- One of two plates that carry the square socket of a sideways spray boom under a frame rail. This one lies against the rail's inner face, its partner against the outer face, 31 mm away centre to centre.
- Datum: the socket's axis. The socket is 38 mm square with 4 mm corners, and is joined permanently to both plates.
- The rail is 50 mm high, centred 72 mm above the datum. M10 bolts pass through it 60 mm each side.
- A 25 mm square cross tube is welded to the rail's inner face, centred 15 mm to one side and 75 mm above the datum.
- Socket and plates are offered up from below as one piece.
- Load: 80 N of boom and gun plus a 200 N lean, 800 mm outboard.
- Outdoors; 2,000 a year.

The cross tube stands just where the plate wants to lie. A closed window could not pass over a welded tube, so the plate has a notch open at the top and slides up round it. The notch is 80 mm wide and starts 46 mm above the socket's axis. It leaves 12.5 mm beside the tube and 16.5 mm below it, room for the weld.

That makes two uprights, each 36 mm wide with an 11 mm bolt hole, joined below by the part that holds the socket. The overhung load gives 280 N x 0.8 m = 224 N·m, or 7.2 kN on each plate over their 31 mm spacing. Across the bolt holes that is 7.2 kN / (2 x 25 x 6 mm²) = 24 MPa. The plate works harder at the socket, where half the load, 60 mm from its bolt, bends it with 3.6 kN x 60 mm = 216 N·m. The strips above and below the socket's hole, 26.6 and 10.6 mm high, lie 57 mm apart between centres and so carry 3.8 kN each: 3.8 kN / (10.6 x 6 mm²) = 60 MPa in the lower one, about a quarter of S235's yield.

It is laser-cut from 6 mm S235, which needs no tooling and welds readily. The socket's hole is 38.8 mm square, as ordinary square tube of this size may run up to 0.5 mm over. A hole only 0.1 mm over size would sit the plate square for welding, but the largest tube would be 0.4 mm too big for it. The partner plate's designer is asked for the same 38.8 mm, since the tube passes through both. The welding jig holds the plate square instead. It is painted after welding.

CAD program (FreeCAD, mm):

```python
"""Inner arm plate."""

import FreeCAD as App
import Part
from FreeCAD import Vector

SIDES = (-1, 1)  # the bolts, one each side of the socket
CLEAR = {5: 5.5, 6: 6.6, 8: 9, 10: 11, 16: 17}
RAIL = (25, 50, 2, 4)
AXLE = (38, 38, 2.5, 4)
RAIL_Z = 305
RAIL_TOP = RAIL_Z + RAIL[1] / 2
SOCKET = AXLE
ARM_Z = 233
ARM_BOLTS = 60
ARM_T = 6


def mirrored(half):
    return half + [(-x, y) for x, y in half[::-1]]


def upright_edges(shape):
    """The straight edges that run along Z."""
    found = []
    for edge in shape.Edges:
        if len(edge.Vertexes) == 2:
            d = edge.Vertexes[1].Point - edge.Vertexes[0].Point
            if abs(d.x) < 1e-5 and abs(d.y) < 1e-5:
                found.append(edge)
    return found


def edges_at_y(shape, y):
    """The upright edges at the given y."""
    return [e for e in upright_edges(shape) if abs(e.Vertexes[0].Y - y) < 1e-5]


def oblong(x, y, width, length, radius, height):
    """A plate with rounded corners, centred on x, y."""
    box = Part.makeBox(
        width, length, height, Vector(x - width / 2, y - length / 2, 0)
    )
    return box.makeFillet(radius, upright_edges(box))


notch = True

top = RAIL_TOP - 1 - ARM_Z
outline = mirrored([(30, -30), (ARM_BOLTS + 16, 26), (ARM_BOLTS + 16, top)])
points = [Vector(x, y, 0) for x, y in outline]
wire = Part.makePolygon(points + points[:1])
plate = Part.Face(wire).extrude(Vector(0, 0, ARM_T))
plate = plate.makeFillet(6, edges_at_y(plate, 26))
plate = plate.makeFillet(4, edges_at_y(plate, -30) + edges_at_y(plate, top))

# Ordinary square tube may run 0.5 over size
plate = plate.cut(oblong(0, 0, SOCKET[0] + 0.8, SOCKET[1] + 0.8, SOCKET[3], ARM_T))
for s in SIDES:
    plate = plate.cut(
        Part.makeCylinder(
            CLEAR[10] / 2, ARM_T, Vector(s * ARM_BOLTS, RAIL_Z - ARM_Z, 0)
        )
    )
if notch:
    plate = plate.cut(oblong(0, top, 80, 100, 8, ARM_T))

result = plate
Part.show(result)
```
